Hire staff pull a magnetically held service cover off a robot's side by this knob, often and not gently.

- Cover: 1 mm steel sheet with a 4.5 mm hole. Datum: the sheet's outer face.
- Behind the sheet: leads run 11 mm in from the datum and must not be touched.
- In front: at most 20 mm, to stay well inside the wheels.
- Pull: the magnets let go at 16 N or a little more; allow for 50 N.
- Two fingertips must get a hold behind it.
- It must not shake loose in a van, nor stain or flake with handling.
- Two per robot, 400 a year.

Bare hands touch it daily, so I want a metal that needs no coating. Stainless 303 also turns freely. The head is 12 mm, the size of the bar, so its rim keeps the drawn surface and only gets a 1 mm chamfer in front and a 0.5 mm radius behind.

A 7 mm neck leaves 8 mm between sheet and head, and the head overhangs it by 2.5 mm all round: enough for fingertips. In all it stands 13 mm out. The neck's shoulder bears on the sheet round the 4.5 mm hole.

The radius is there because the fingertips pull on the back edge. Left as turned, it would be a sharp corner and could cut them. Rounded to 0.5 mm, it leaves 2 mm of flat behind the head.

Behind it goes an M4 shank with a washer and a lock nut, which vibration won't undo. Sheet, washer and nut take 1 + 0.8 + 5 = 6.8 mm, so the shank is 8 mm long and ends 3 mm short of the leads. At 50 N the thread's 8.8 mm² sees about 6 MPa.

The part in OpenSCAD (millimetres):

```openscad
// Cover knob.

$fn = 96;

KNOB_D = 12;
KNOB_H = 5;
KNOB_NECK = 7;
KNOB_RISE = 13;
KNOB_CHAMFER = 1;
KNOB_ROUND = 0.5;  // the head's back edge, which fingertips pull on
KNOB_SHANK = 8;
SHANK_D = 4;  // M4
LEAD_IN = 0.5;

// Points of an arc about centre c, from angle a0 to a1.
function arc(c, r, a0, a1, n = 12) =
    [for (i = [0:n]) let (a = a0 + (a1 - a0) * i / n) c + r * [cos(a), sin(a)]];

module knob() {
    rotate_extrude()
        polygon(concat(
            [
                [0, -KNOB_SHANK],
                [SHANK_D / 2 - LEAD_IN, -KNOB_SHANK],
                [SHANK_D / 2, -KNOB_SHANK + LEAD_IN],
                [SHANK_D / 2, 0],
                [KNOB_NECK / 2, 0],
                [KNOB_NECK / 2, KNOB_RISE - KNOB_H]
            ],
            arc([KNOB_D / 2 - KNOB_ROUND, KNOB_RISE - KNOB_H + KNOB_ROUND], KNOB_ROUND, -90, 0),
            [
                [KNOB_D / 2, KNOB_RISE - KNOB_CHAMFER],
                [KNOB_D / 2 - KNOB_CHAMFER, KNOB_RISE],
                [0, KNOB_RISE]
            ]
        ));
}

knob();
```
